Job: hold a level thruster beside the hull of an underwater robot, in fresh or salt water.

Datum: the thruster's pad lies on the plane y = 0, and y runs toward the hull, whose wall is at y = 14.5. You stand on a lug at z = 0, 8 mm thick, with 5.5 mm holes at x = ±17, y = 7. Its screws come from below, and the thruster must come off by those two alone.

The pad is 37 mm wide and 30 mm high, with four M3 threads, 6 mm deep, on a 19 mm square centred at x = 0, z = 21; the pad's own middle is 1.5 mm to one side. The thruster's axis runs along x, 49.5 mm in front of the pad, and pushes with up to 35 N either way.

One of the motor's own screws lies in the pad, 15.5 mm to the left or right of the threads' centre, depending on the station. Its head is 6.7 mm across, and it must come out with your piece in place. Forty a year.

Only 14.5 mm lie between pad and hull, so the mount is a plain upright block, 14 mm thick, milled from 6061 flat bar, which bears the water. At 44 mm wide it backs the whole pad; it is 49 mm high.

Thrust twists it about the vertical by 35 × 56.5 mm = 2 N m. The two M5 screws, 34 mm apart, take that with 58 N each. Their threads are cut 14 mm deep from below, into solid metal.

The four M3 screws enter from the hull's side, where nothing may stand out. Their heads sink into 6 mm counterbores, 6.5 mm deep, which leaves 7.5 mm of metal under them.

Two 7 mm holes go right through, 15.5 mm left and right of the threads' centre. One of them always meets the motor's screw, so a single piece serves thrusters that face either way.

The model, in FreeCAD:

```python
"""Drive mount."""

import math
import FreeCAD as App
import Part
from FreeCAD import Vector

PITCH = {3: 0.5, 4: 0.7, 5: 0.8, 6: 1, 8: 1.25, 10: 1.5, 12: 1.75}
TAP_DRILL = {3: 2.5, 4: 3.3, 5: 4.2, 6: 5, 8: 6.8, 10: 8.5}
CLEAR = {3: 3.4, 4: 4.5, 5: 5.5, 6: 6.6, 10: 10.2, 12: 12.2}
HULL_Z = 258
LONG_TAP = 14
DRIVE_Z = 279
PAD_Z = 22
PAD_SQUARE = 19
FOOT_SCREW_Z = 6.5
MOUNT_W, MOUNT_H, MOUNT_T, MOUNT_BOLT_X, MOUNT_EDGE, MOUNT_SINK = 44, 49, 14, 17, 2, 6.5
MOUNT_KEY_D = 7  # lets out the arm screw that lies in the pad
DOWN = Vector(0, -1, 0)


def corners(w, h, centre=(0, 0)):
    return [(centre[0] + a * w / 2, centre[1] + b * h / 2) for a in (-1, 1) for b in (-1, 1)]


def section(*points):
    """Half a section, as (radius, z), to revolve about z."""
    outline = [Vector(r, 0, z) for r, z in points]
    return Part.Face(Part.makePolygon(outline + outline[:1]))


def drill_depth(m, depth):
    """How deep the drill goes for a blind thread."""
    return depth + 2 * PITCH[m]


def tapped(m, depth):
    """The room of a blind thread and its drilled end, from z = 0 down."""
    r, end = TAP_DRILL[m] / 2, drill_depth(m, depth)
    half = section((0, 0), (m / 2, 0), (m / 2, -depth), (r, -depth), (r, -end), (0, -end - r * math.tan(math.radians(20))))
    return half.revolve(Vector(0, 0, 0), Vector(0, 0, 1), 360)


DRIVE_PAD_H = DRIVE_Z - HULL_Z
MOUNT_SINK_D = 6
DRIVE_KEYS = [(s * (PAD_Z - FOOT_SCREW_Z), DRIVE_PAD_H) for s in (-1, 1)]


def mount_block():
    block = Part.makeBox(MOUNT_W, MOUNT_T, MOUNT_H, Vector(-MOUNT_W / 2, 0, 0))
    top_corners = [
        e for e in block.Edges
        if abs(abs(e.CenterOfMass.x) - MOUNT_W / 2) < 0.01 and abs(e.CenterOfMass.z - MOUNT_H) < 0.01
    ]
    return block.makeFillet(MOUNT_EDGE, top_corners)


pad_h = DRIVE_PAD_H
keys = DRIVE_KEYS

holes = []
for x, z in corners(PAD_SQUARE, PAD_SQUARE, (0, pad_h)):
    holes.append(Part.makeCylinder(CLEAR[3] / 2, MOUNT_T, Vector(x, MOUNT_T, z), DOWN))
    holes.append(Part.makeCylinder(MOUNT_SINK_D / 2, MOUNT_SINK, Vector(x, MOUNT_T, z), DOWN))
for x, z in keys:
    holes.append(Part.makeCylinder(MOUNT_KEY_D / 2, MOUNT_T, Vector(x, MOUNT_T, z), DOWN))
for s in (-1, 1):
    hole = tapped(5, LONG_TAP).rotated(Vector(0, 0, 0), Vector(1, 0, 0), 180)
    holes.append(hole.translated(Vector(s * MOUNT_BOLT_X, MOUNT_T / 2, 0)))

mount = mount_block()
for hole in holes:
    mount = mount.cut(hole)

result = mount.removeSplitter()
Part.show(result)
```
